We need the fixed half of a drone motor, 600 a year, to carry the rotor's two bearings and a wound stator. Heights count from its flat seat on the mount, which has four 3.3 mm holes on a 25 mm circle: two bearings of 13 mm outside diameter and 4 mm width sit at 0 to 4 and 14.5 to 18.5 mm, the stator has a 16 mm bore and stands from 8.5 to 18.5 mm, and the 42 mm rotor turns from 5 mm upward with only 0.3 mm between magnets and stator. The propeller pulls up with 25 N through the lower bearing and a sleeve between the outer rings, the stator reacts 0.5 N m, three phase wires leave on one side, and the windings need air in dry outdoor use.

A 0.3 mm air gap leaves little room for runout, so bearing bore and stator seat must share one axis. I turn both in one chucking from 6061 bar.

A central tube has the bearing bore inside and the 15.96 mm stator seat outside, leaving a wall of about 1.5 mm. The bearings enter from below. A 1 mm lip with an 11 mm bore stops the upper one and takes the 25 N. An 18 mm shoulder sets the stator at 8.5 mm. Its bond carries 0.5 N m / 8 mm = 63 N over about 500 mm², which is 0.13 MPa.

The foot is a 4 mm disc, 42 mm across, ending 1 mm below the rotor. It has four M3 threads through its full thickness. Seven scallops in the rim admit air, and an 8 mm gate lets the wires out. Three pockets, 3 mm deep in the seat between the screws, take out mass.

The model, in FreeCAD:

```python
"""Motor base."""

import FreeCAD as App
import Part
from FreeCAD import Vector

MOTOR_PCD = 25  # four M3 on the usual 25 mm circle
SEAT_POCKET_R, SEAT_POCKET, SEAT_POCKET_CORNER, SEAT_POCKET_H, SEAT_POCKET_ANGLES = 13, (7.5, 13), 3.2, 3, (-90, 0, 90)
MOTOR_D, BASE_T, BASE_FOOT_D = 42, 4, 37
BEARING_D = 13
BEARING_SEAT = BEARING_D - 0.01  # M7; retaining compound keeps the rings when the motor is hot
TUBE_D, TUBE_TOP, TUBE_LIP_D, SHOULDER_D = 16, 19.5, 11, 18
STATOR_Z = 8.5
STATOR_H = 10
STATOR_TOP = STATOR_Z + STATOR_H
BOND = 0.04  # play of a bonded round seat
SCALLOP_D, SCALLOP_R, SCALLOP_ANGLES, WIRE_GATE_W, WIRE_GATE_R = 6, 21.5, range(-135, 180, 45), 8, 13

ORIGIN, Z = Vector(0, 0, 0), Vector(0, 0, 1)


def turned(*profile):
    """A body of revolution about z through (diameter, height) points."""
    points = [Vector(d / 2, 0, z) for d, z in profile]
    return Part.Face(Part.makePolygon(points + points[:1])).revolve(ORIGIN, Z, 360)


def seat_pocket():
    """Lightens the motor base between its screws, in the face that lies on the mount."""
    length, width = SEAT_POCKET
    box = Part.makeBox(length, width, SEAT_POCKET_H, Vector(SEAT_POCKET_R - length / 2, -width / 2, 0))
    upright = [e for e in box.Edges if e.BoundBox.ZLength > SEAT_POCKET_H / 2]
    return box.makeFillet(SEAT_POCKET_CORNER, upright)


def seat_pockets():
    return [seat_pocket().rotated(ORIGIN, Z, angle) for angle in SEAT_POCKET_ANGLES]


def wire_gate():
    """A round-ended slot, open to the outside of the base."""
    r = WIRE_GATE_W / 2
    x = -WIRE_GATE_R - r
    end = Part.Arc(Vector(x, -r, 0), Vector(x + r, 0, 0), Vector(x, r, 0)).toShape()
    sides = Part.makePolygon([Vector(x, r, 0), Vector(x - 20, r, 0), Vector(x - 20, -r, 0), Vector(x, -r, 0)])
    return Part.Face(Part.Wire([end] + sides.Edges)).extrude(Vector(0, 0, BASE_T))


BASE_OUTSIDE = [(BASE_FOOT_D, 0), (MOTOR_D, 1.8), (MOTOR_D, BASE_T), (SHOULDER_D, BASE_T), (SHOULDER_D, STATOR_Z), (TUBE_D - BOND, STATOR_Z), (TUBE_D - BOND, TUBE_TOP - 0.5), (TUBE_D - 1, TUBE_TOP)]
BASE_INSIDE = [(TUBE_LIP_D, TUBE_TOP), (TUBE_LIP_D, STATOR_TOP), (BEARING_SEAT, STATOR_TOP), (BEARING_SEAT, 0.3), (BEARING_SEAT + 0.6, 0)]

base = turned(*BASE_OUTSIDE, *BASE_INSIDE)

screw = Part.makeCylinder(3 / 2, BASE_T, Vector(MOTOR_PCD / 2, 0, 0))
screws = [screw.rotated(ORIGIN, Z, angle) for angle in (45, 135, 225, 315)]
scallop = Part.makeCylinder(SCALLOP_D / 2, BASE_T, Vector(SCALLOP_R, 0, 0))
scallops = [scallop.rotated(ORIGIN, Z, angle) for angle in SCALLOP_ANGLES]

result = base.cut(screws + scallops + [wire_gate()] + seat_pockets())
Part.show(result)
```
